- This is the threaded piece of a cage nut for rack posts. It sits loose in a spring cage and takes an M6 x 1 screw from the front.
- Heights are from the cage's flat floor, distances from its axis.
- Two side walls stand 11.6 mm apart at the foot, with 0.7 mm inside bends. Four low tabs, two to a side, close the other sides, 11.2 mm apart.
- Above, two shoulders slope inward and up at 24 degrees; their undersides are 5.63 mm high at 5 mm from the axis. They close to an 8.4 mm gap just below the post.
- The post's back face is 6.26 mm high, with a 9.5 mm square hole.
- Clamp force is 2.7 kN at 4 Nm, to be shared between shoulders and post.
- It must not turn round in the cage, yet should float a little.
- The screw's 4.8 mm tip may arrive 1 mm off centre, unseen.
- 5 million a year, used in dry rooms.

Shoulders alone would carry 1,350 N each, so the nut has to touch the post as well. A boss 8.4 mm wide and 0.7 mm high passes between the shoulders while the steps beside it bear on them. The last 0.1 mm closes as the shoulders give. The boss is 10.7 mm long, so it overlaps the hole by 0.6 mm at each end when centred.

The body is 10.7 mm square. Over its R2 corners it measures 13.5 mm, too much to turn between the walls. The back face slopes away at 15 degrees outside a 9.3 mm circle; left flat, its edges would ride on the cage's bends. That gives 0.25 mm of float toward each wall.

A 7.6 mm countersink catches the tip up to 1.4 mm off centre. The 4.0 mm of thread left strips at about three times the clamp force.

C10C steel is cold-formed with boss and countersinks, trimmed, pierced and tapped, then blackened. Round corners help the die to fill.

CAD program (CadQuery, mm):

```python
"""Nut. The back face lies on z = 0."""

from math import radians, tan
import cadquery as cq

THREAD = 6
NUT_W, NUT_H, NUT_R = 10.7, 4.9, 2
NUT_BLANK_D = 13.6  # just over the corners
BOSS_W, BOSS_H, BOSS_R, BOSS_EDGE_R = 8.4, 0.7, 1.8, 0.15
CROWN_D, CROWN = 12.2, 35  # the corners fall away from this circle, at this angle
SINK_D = 7.6  # catches the screw's tip when the cage hangs low in its hole
BACK_CROWN_D, BACK_CROWN, BACK_SINK_D = 9.3, 15, 6.2  # the back clears the bends of the cage


def nut_section(bore=THREAD):
    """Half the nut's section before it is squared: crowned faces and a countersink at each end of the bore."""
    rim, step = NUT_BLANK_D / 2, NUT_H - BOSS_H
    return cq.Workplane("XZ").polyline([
        (BACK_SINK_D / 2, 0), (BACK_CROWN_D / 2, 0), (rim, (rim - BACK_CROWN_D / 2) * tan(radians(BACK_CROWN))),
        (rim, step - (rim - CROWN_D / 2) * tan(radians(CROWN))), (CROWN_D / 2, step), (CROWN_D / 2, NUT_H),
        (SINK_D / 2, NUT_H), (bore / 2, NUT_H - (SINK_D - bore) / 2), (bore / 2, (BACK_SINK_D - bore) / 2),
    ]).close()


boss = (
    cq.Workplane("XY")
    .box(BOSS_W, NUT_W, NUT_H, centered=(True, True, False))
    .edges("|Z").fillet(BOSS_R)
    .faces(">Z").edges().fillet(BOSS_EDGE_R)
)

nut = (
    cq.Workplane("XY")
    .box(NUT_W, NUT_W, NUT_H - BOSS_H, centered=(True, True, False))
    .edges("|Z").fillet(NUT_R)
    .union(boss)
    .intersect(nut_section().revolve(360, (0, 0, 0), (0, 1, 0)))
)

result = nut
```
